Where a bundle of four wires, 3.8 mm thick, enters and leaves the hollow centre of a robot joint, something must centre it, hold it and guard it from the edge; the wires already have their plugs on, and twist back with about 13 N mm at the ends of travel. At one end the seat is a 12 mm hole in a 1.6 mm circuit board, at the other a 12 mm bore 2 mm long behind a recess 15.4 mm wide and 2 mm deep, and a cable tie 1.8 mm wide is to clamp the bundle outside. The same piece serves both ends, 9,000 a year, at 0 to 45 °C.

A closed grommet can't pass the plugs, so this one is slit down one side and opens over the wires. Silicone is soft enough for that, and compression moulding forms the whole shape with its 3.8 mm bore.

The shank is 12.4 mm in a 12 mm seat. Pushing it in takes π × 0.4 = 1.3 mm from its circumference, more than the 0.3 mm slit, so the slit shuts and the rubber grips. It is 1.6 mm long, the board's thickness.

The 15 mm head drops into the recess and stops the sleeve on the board. From there it tapers to a 5.8 mm neck with a 1 mm wall, where the tie presses it onto the wires.

By estimate the seat holds about 29 N mm against the wires' 13. That needs a test.

The part in build123d (millimetres):

```python
"""Large wire sleeve."""

from types import SimpleNamespace
from build123d import *

SHOULDER_OFFSET = 140.5
WRIST_OFFSET = 102.5
PITCH = {2: 0.4, 2.5: 0.45, 3: 0.5, 4: 0.7, 6: 1, 8: 1.25}
LEAD = 0.5  # lead-in chamfer
BREAK = 0.3
FLANGE_LIP = 1
FLANGE_LEDGE = 0.7
BAND_SEAT = 1.2
SLIDER_WALL = 1.2
SLEEVE_HEAD, SLEEVE_SHANK, SLEEVE_RIM, SLEEVE_SQUEEZE = 2, 1.6, 1.5, 0.4
SLEEVE_EDGE, SLEEVE_NECK, SLEEVE_WALL = 1, 2.7, 1
SLEEVE_SLIT = 0.3  # it opens over the wires, whose plugs stay on
NECK_TIE = (1.8, 0.8, (3.2, 2.4, 3.2))
NECK_TIE_HEIGHT = SLEEVE_HEAD + NECK_TIE[2][2] / 2 + 0.1
CAP_STANDOFF = 30
TIE_POST_INSET = 3
TIE_POST_ASIDE = 3
BEARING_WIDTH, BEARING_SECTION, SEAL_WIDTH = 7, 6, 4  # 68 series
PLATE_DEPTH = 13
PLATE_PILOT = 6
PLATE_LIP = 3
LUG_THICKNESS = 6
PRESSURE_PLATE = 0.76
FRICTION_WASHER = 0.6
WHEEL_THICKNESS = 1.8
BRAKE_STROKE = 3
PIN_CLEAR = 0.8
BRAKE_SPRINGS = 3
CARRIER_SPIGOT = 1.5
FLANGE_PILOT = 3.5
CAM_HUB = 4.5
SOLENOID = (13, 18, 16)
SOLENOID_GAP = 0.2
ENCODER_WIDTH = 4.5
ENCODER_HUB = 2.7
ENCODER_GAP = 0.5
RING_GAP = 1.21
READER = (8, 16, 4.5)
READER_EDGE = 2.5
LARGE = SimpleNamespace(
    name="Large", offset=SHOULDER_OFFSET, rated=83, peak=207, speed=150, ratio=121,
    barrel=120, land=118, front=-64, port=67.5, rim=48, blend=2.5, crease=(-35, -62.3, -57),  # crease: at the sides, under the port, opposite
    top=81, cap_wall=2.5, cap_edge=8, bead=7, cap_circle=92, board=106, board_circle=88, standoff=22,  # the motor's socket hangs over the solenoid
    register=113, register_depth=5.5, circle=100, places=16, screw=4, screw_length=16, washer=(8, 0.8), gap=6.5, keyhole=8.6, twist=8, face_ring=88,
    pockets=(16, 19, 42, 46, 55.5), rib=3, boss=7, pocket_corner=2, channel=13, channel_floor=52, window=(20, 38, 33),
    gear=110, gear_length=24.5, gear_circle=102, gear_screws=12, gear_screw_length=40, gear_pilot=86, gear_ring=92, spline=63, clamp=6, output_seal=92,
    output=85, output_circle=77, output_pairs=8, output_split=90 / 8, output_screw_length=14, cam_screw=2.5, cam_screws=6, cam_hub=30, inner_seal=37,
    carrier=95, carrier_flange=5.5, shoulder=6.5, plate=108, plate_top=41, plate_screw=3, lead_slot=(18, 8),
    stator=85, stack=23, winding=5.5, stator_rim=2.2, stator_bore=63, rotor_bore=51, stack_front=-6,
    journal=30, track=28, shaft_seal=35, shaft_bore=17, tail=25, flats=24, circlip=(23.9, 1.2, 3, 4.4), wheel=46, tooth=5, encoder=36,
    bore_ring=(42.8, 1.5, 2.3), shaft_ring=(29.2, 1.5, 2.3),  # flat snap rings of the fixed bearing: groove, thickness, width
    preload=(35, 41.6, 0.5), preload_free=4, preload_fitted=2, preload_force=75,  # wave spring of the floating bearing: bore, outside, strip
    wave=(26, 35, 0.3), wave_free=2.8, wave_fitted=1, wave_force=45, shim=(25, 35, 0.5),  # nested brake springs, and their DIN 988 shim; the wheel slips at 1.54 N m
    tube=16, tube_bore=12, tube_bearing=(15, 21, 4), ring_seat=14, hub=40, hub_circle=32, bundle=3.8, inlet=28, outlet=38, inlet_net="+48V",
    sockets=dict(J3=(40, 338), J4=(30, 312), J5=(33, 228), J6=(32, 165), J7=(33, 78), J8=(27, 50), J9=(28, 200)))  # radius and angle on the board
SMALL = SimpleNamespace(
    name="Small", offset=WRIST_OFFSET, rated=9.6, peak=34, speed=180, ratio=101,
    barrel=79, land=77, front=-45, port=48, rim=33, blend=2.5, crease=(-25, -42.5, -38),
    top=64, cap_wall=2.2, cap_edge=2.8, bead=5, cap_circle=58, board=69, board_circle=55, standoff=20,
    register=72, register_depth=5.5, circle=62, places=12, screw=3, screw_length=14, washer=(6, 0.6), gap=6, keyhole=6.9, twist=10, face_ring=52.5,
    pockets=(10.5, 12.5, 24.5, 27.3, 34.5), rib=2, boss=6, pocket_corner=1.5, channel=9, channel_floor=33.5, window=(13, 24.2, 17),
    gear=70, gear_length=16, gear_circle=64, gear_screws=8, gear_screw_length=30, gear_pilot=51, gear_ring=56, spline=35, clamp=6, output_seal=56,
    output=50, output_circle=44, output_pairs=4, output_split=15, output_screw_length=14, cam_screw=2, cam_screws=4, cam_hub=22, inner_seal=28,
    carrier=59, carrier_flange=4.5, shoulder=6, plate=70, plate_top=27, plate_screw=2.5, lead_slot=(13, 6),
    stator=50, stack=14, winding=4, stator_rim=1.6, stator_bore=35, rotor_bore=26, stack_front=-7,
    journal=20, track=19, shaft_seal=27, shaft_bore=11, tail=17, flats=16, circlip=(16.2, 1, 2.3, 3.8), wheel=30, tooth=3.5, encoder=24,
    bore_ring=(32.6, 1.2, 1.75), shaft_ring=(19.4, 1.2, 1.75),
    preload=(26.4, 31.6, 0.4), preload_free=3, preload_fitted=1.6, preload_force=50,
    wave=(17.4, 24, 0.15), wave_free=2.4, wave_fitted=0.9, wave_force=11, shim=(17, 24, 1),  # the wheel slips at 0.24 N m
    tube=10, tube_bore=7, tube_bearing=(9, 14, 4.5), ring_seat=8.5, hub=28, hub_circle=20, bundle=2.8, inlet=14, outlet=27, inlet_net="+48V_IN",
    sockets=dict(J3=(26, 338), J4=(27, 318), J5=(21, 228), J6=(19, 165), J7=(18.5, 72), J8=(18, 32), J9=(17.5, 197)))
for m in (LARGE, SMALL):  # stations along the axis, from the output to the cap
    m.floor = m.port - m.register_depth
    m.mate = m.port - m.offset
    m.face = m.mate - m.register_depth
    m.lip = m.mate + FLANGE_LIP
    m.back = m.lip + FLANGE_LEDGE
    m.ring = m.lip + m.gap
    m.out = m.ring - 1
    m.pilot_end = m.out + FLANGE_PILOT
    m.hub_end = m.pilot_end - SEAL_WIDTH - BREAK
    m.cam = m.out + CAM_HUB
    m.nose = m.cam + 4
    m.gear_front = m.ring + m.clamp
    m.gear_back = m.gear_front + m.gear_length
    m.carrier_front = m.gear_back - CARRIER_SPIGOT
    m.seat = m.gear_back + m.carrier_flange
    m.room = m.seat + m.shoulder
    m.seal_front = m.carrier_front + 1
    m.preload_floor = m.seal_front + SEAL_WIDTH + 0.5
    m.front_bearing = m.preload_floor + m.preload_fitted
    m.motor_floor = m.front_bearing + BEARING_WIDTH
    m.winding_top = m.stack_front + m.stack + m.winding
    m.plate_front = m.plate_top - PLATE_DEPTH
    m.plate_lip = m.plate_top - PLATE_LIP
    m.rear_bearing = m.plate_lip - BEARING_WIDTH
    m.carrier_end = m.plate_front + PLATE_PILOT
    m.brake_seat = m.plate_top
    m.wheel_front = m.brake_seat + PRESSURE_PLATE + FRICTION_WASHER
    m.wheel_back = m.wheel_front + WHEEL_THICKNESS
    m.wheel_root = m.wheel - 2 * BRAKE_STROKE
    m.pin_z = m.wheel_front + WHEEL_THICKNESS / 2
    m.solenoid_floor = m.pin_z - SOLENOID[2] / 2 - SOLENOID_GAP
    m.wave_seat = m.wheel_back + FRICTION_WASHER + PRESSURE_PLATE
    m.shim_seat = m.wave_seat + m.wave_fitted + (BRAKE_SPRINGS - 1) * m.wave[2]
    m.clip = m.shim_seat + m.shim[2]
    m.motor_ring = m.clip + m.circlip[1]
    m.clip_groove = (m.clip - 0.1, m.motor_ring)
    m.bore_groove = (m.rear_bearing - m.bore_ring[1] - 0.05, m.rear_bearing + 0.05)
    m.shaft_groove = (m.plate_lip - 0.05, m.plate_lip + m.shaft_ring[1] + 0.05)
    m.lug_top = m.motor_ring + (ENCODER_HUB + ENCODER_WIDTH - READER[2]) / 2  # a reader's middle faces the middle of its magnet rim
    m.lug_height = m.lug_top - m.plate_top
    m.shaft_end = m.motor_ring + ENCODER_WIDTH
    m.tail_bearing = m.shaft_end - m.tube_bearing[2]
    m.output_ring = m.shaft_end + RING_GAP
    m.tube_start = m.face + SLEEVE_HEAD + SLEEVE_SHANK + 0.4
    m.tube_end = m.output_ring + ENCODER_WIDTH
    m.board_z = m.plate_top + m.standoff
    m.cap_seat = m.plate_top + CAP_STANDOFF
    m.ledge = m.land - 2 * (BAND_SEAT + SLIDER_WALL)
    m.bearing = m.journal + 2 * BEARING_SECTION
    m.motor_bearing = (m.journal, m.bearing, BEARING_WIDTH)
    m.hub_boss = m.tube + 4
    m.neck = m.bundle + 2 * SLEEVE_WALL
    m.lead_radius = (m.stator + m.stator_bore) / 4 - 0.75
    m.plate_circle = (m.carrier + m.stator) / 2
    m.reader_radius = m.encoder / 2 + ENCODER_GAP
    m.post_radius = m.wheel / 2 + 3.5
    m.reader_back = m.post_radius + READER_EDGE
    m.lug_inside = m.wheel / 2 + PIN_CLEAR
    m.lug_outside = m.lug_inside + LUG_THICKNESS
    m.brake_radius = m.lug_outside + SOLENOID_GAP
    m.flat = m.carrier / 2 + 0.5  # rear plate and board leave the wires a way past
    m.tie_post = (m.flat - TIE_POST_INSET, TIE_POST_ASIDE)
    m.thread = m.screw_length - m.washer[1] - (m.back - m.face) + 1.5 * PITCH[m.screw] + 0.15


def corners(profile):
    """A profile of (diameter, z) or (diameter, z, chamfer) as plain (radius, z) points."""
    points, out = [Vector(p[0] / 2, p[1]) for p in profile], []
    for k, p in enumerate(profile):
        beside = (points[k - 1], points[(k + 1) % len(points)])
        out += [points[k] + (q - points[k]).normalized() * p[2] for q in beside] if len(p) > 2 else [points[k]]
    return [(p.X, p.Y) for p in out]


def turned(profile, mode=Mode.ADD):
    """Revolves a profile about Z."""
    with BuildSketch(Plane.XZ) as section:
        Polygon(*corners(profile), align=None)
    revolve(section.sketch, Axis.Z, mode=mode)


def wire_sleeve_profile(m):
    head, shank = m.tube_bore + 2 * SLEEVE_RIM, m.tube_bore + SLEEVE_SQUEEZE
    return [(m.bundle, -SLEEVE_SHANK, BREAK), (shank, -SLEEVE_SHANK, BREAK), (shank, 0), (head, 0), (head, SLEEVE_EDGE), (m.neck, NECK_TIE_HEIGHT - NECK_TIE[0] / 2),
            (m.neck, SLEEVE_HEAD + SLEEVE_NECK), (m.bundle, SLEEVE_HEAD + SLEEVE_NECK, LEAD)]


m = LARGE

with BuildPart() as sleeve:
    turned(wire_sleeve_profile(m))
    Box(m.hub, SLEEVE_SLIT, m.hub, align=(Align.MAX, Align.CENTER, Align.CENTER), mode=Mode.SUBTRACT)

result = sleeve.part
```
